A servo motor's rear ball bearing, 40 mm outside and 12 wide, must slide lengthwise in its die-cast aluminium bracket as the housing warms from 20 to 96 °C, and this liner is the seat it slides in. Taking the bearing's front face as datum, a spring fills the space from 12 to 13.5 mm, where the bracket has a shoulder; the bracket's boss is 51 mm outside, can be bored to suit, and must keep at least 3 mm of wall. The bearing presses on the liner with 498 N across the axis, and 10,000 liners are needed a year.

If the ring slid straight in aluminium, the seat would open by about 40 × 10⁻⁵ × 76 = 0.03 mm when hot, and the soft metal would wear. A steel liner is harder and grows with the bearing. I turn it from C45 tube, 13.5 mm long, so that it covers bearing and spring.

The outside is 44.08 mm for a 44 mm bore, which leaves the boss 3.5 mm of wall. The liner's own wall is 2 mm. Of the 0.08 mm of press, about 0.03 closes the liner's bore, three times the least play I want. So it goes in with 0.2 mm of stock a side and is bored in place to 40.01 H6. The bearing then has 0.01 to 0.04 mm of play.

Heat takes back about 0.03 mm of the press fit, so the liner is knurled as well. Chamfers of 0.5 mm lead the liner into the bracket and the bearing into the liner.

The part in FreeCAD (millimetres):

```python
"""Bearing liner."""

import FreeCAD as App
import Part
from FreeCAD import Vector

LEAD = 0.5
SEAT_PLAY = 0.01
REAR_BEARING = (17, 40, 12)
LINER_D = 44
LINER_L = 13.5
LINER_PRESS = 0.08

LINER_OD, LINER_ID = LINER_D + LINER_PRESS, REAR_BEARING[1] + SEAT_PLAY

# Steel seat in which the rear bearing slides; knurled and pressed in, not cast in
# Its bore is sized last: it is bored after pressing, true to the bracket's spigot
liner = Part.makeCylinder(LINER_OD / 2, LINER_L).cut(Part.makeCylinder(LINER_ID / 2, LINER_L))
liner = liner.makeChamfer(LEAD, [e for e in liner.Edges if isinstance(e.Curve, Part.Circle)])

result = liner
Part.show(result)
```
